In a training glove that rests closed, the knuckles of three long fingers each need an air-driven spring that is already curled when no air acts.

- Along the glove's 2 mm cloth it spans 48 mm. At rest the cloth turns 54° over that length, evenly, toward the palm.
- The spring's axis lies 12 mm outside the middle of the cloth.
- Rigid straight bands, 5.6 mm long with a 9.8 mm bore, hold it at 16, 32 and 48 mm of cloth.
- Its first end, at 0 mm, receives a rigid 8.94 mm spigot that reaches from a shoulder at -2.3 mm to 2.8 mm. Its last end enters a 9.0 mm bore, 5.1 mm deep, that ends 2.8 mm past the last band's middle. Both joints are solvent-bonded.
- Air at 130 kPa closes the knuckle to 60°; vacuum of 75 kPa opens it to flat. A fingertip load asks for 0.086 N m about the cloth.
- It should last 150,000 strokes.
- A year's need is 60,000.

Because the glove rests closed, the curl is built into the moulding. A straight piece would spring the finger open. Soft PVC, blown to a 0.4 mm wall, flexes both ways from there.

The bands are rigid and straight, so the necks under them stay straight and the folds take all the bend: 18° in each of three groups of four. Along the axis a group is 14.2 mm long at rest and 10.4 mm when the finger is flat. The folds then stand 2.6 mm apart; with crests 1.6 mm wide, 1 mm of air remains between them.

Crests are 17 mm across and roots 9.8 mm. Vacuum acts on about 133 mm² and pulls with 10 N, or 0.12 N m about the cloth. Flattening the curl takes some of that, so opening under full load has little margin and must be tested, as must life.

The mould halves part in the plane of the curve, where the folds release. The mouth is reamed to 9.0 mm; the tail is moulded to 8.94 mm.

The part in build123d (millimetres):

```python
"""Curled long bellows."""

import math
from build123d import *

X = Vector(1, 0, 0)
PITCH = 16  # from band to band, along the cloth
STAND = 12  # bellows axis above the middle of the cloth
BAND = 5.6
FOLDS, CREST_R, NECK_R = 4, 8.5, 4.9  # folds between two bands, and their radii
BELLOWS_WALL, FOLD_R = 0.4, 0.6  # each crest and root is rounded, with that radius amid the wall
MOUTH_R, BOND, TAIL_STEP, LEAD_IN = NECK_R - BELLOWS_WALL, 0.03, 0.5, 0.3
TAIL_R, MOUTH_AT = MOUTH_R - BOND, TAIL_STEP - BAND / 2
CURL = 18  # degrees a pitch, at rest


def track(runs, s):
    """The frame s along a line of runs (length, degrees turned toward +y), which is straight before and after them."""
    at = Location()
    for long, turn in runs:
        step = min(max(s, 0), long)
        radius = long / math.radians(turn) if turn else 0
        at *= Pos(0, radius, 0) * Rot(-turn * step / long, 0, 0) * Pos(0, -radius, 0) if turn else Pos(0, 0, step)
        s -= step
    return Location(Plane(at * Pos(0, 0, s)))


def on_bellows(pitches, curl, s):
    """The frame on a bellows section's axis over the place s of the cloth; the section's origin lies on the cloth at its middle."""
    runs = [(pitches * PITCH, pitches * curl)]
    return track(runs, pitches * PITCH / 2).inverse() * track(runs, s) * Pos(0, -STAND, 0)


def fold_arcs(inset):
    """The roots and crests between two bands, inset from the outside: each with its share of the way, and its arc in x and z."""
    half, out = (PITCH - BAND) / FOLDS / 2, BELLOWS_WALL / 2 - inset
    root, crest = NECK_R - BELLOWS_WALL / 2 + FOLD_R, CREST_R - BELLOWS_WALL / 2 - FOLD_R
    sweep = 90 - math.degrees(math.atan2(half, crest - root) - math.asin(2 * FOLD_R / math.hypot(half, crest - root)))
    for k in range(2 * FOLDS + 1):
        middle, r, start, end = (crest, FOLD_R + out, -sweep, sweep) if k % 2 else (root, FOLD_R - out, 180 + sweep * (k > 0), 180 - sweep * (k < 2 * FOLDS))
        yield k / (2 * FOLDS), Edge.make_three_point_arc(*[X * middle + (X * r).rotate(Axis.Y, -turn) for turn in (start, (start + end) / 2, end)])


def folds(pitches, curl, inset=0):
    """A section as a solid, inset from its outside. The plain necks under the bands stay straight, and the folds take the bend."""
    turn, edge = math.radians(curl), BAND / 2
    long = PITCH + turn * (STAND - edge / math.tan(turn / 2)) if curl else PITCH - BAND
    mouth, tail = [(NECK_R, MOUTH_AT)], [(TAIL_R, MOUTH_AT), (TAIL_R, edge - 2 * LEAD_IN), (TAIL_R - LEAD_IN, edge)]
    faces, rings = [], []
    for k, neck in enumerate([mouth, *[[]] * (pitches - 1), tail]):
        station = on_bellows(pitches, curl, k * PITCH)
        rings += [station * Pos(0, 0, z) * Edge.make_circle(r - inset) for r, z in neck]
        if k == 0:
            faces.append(Face(Wire(rings[0])))
        for share, arc in fold_arcs(inset) if k < pitches else ():
            place = station * Pos(0, 0, edge) * track([(long, curl)], share * long)
            low, high = (place * Pos(0, 0, end.Z) * Edge.make_circle(end.X) for end in (arc @ 0, arc @ 1))
            faces += [*map(Face.make_surface_from_curves, rings, [*rings[1:], low]), place * Face.revolve(arc, 360, Axis.Z)]
            rings = [high]
    return Solid(Shell([*faces, *map(Face.make_surface_from_curves, rings, rings[1:]), Face(Wire(rings[-1]))]))


pitches = 3
curl = CURL

with BuildPart() as section:
    add(folds(pitches, curl))
    add(folds(pitches, curl, BELLOWS_WALL), mode=Mode.SUBTRACT)

result = section.part
```
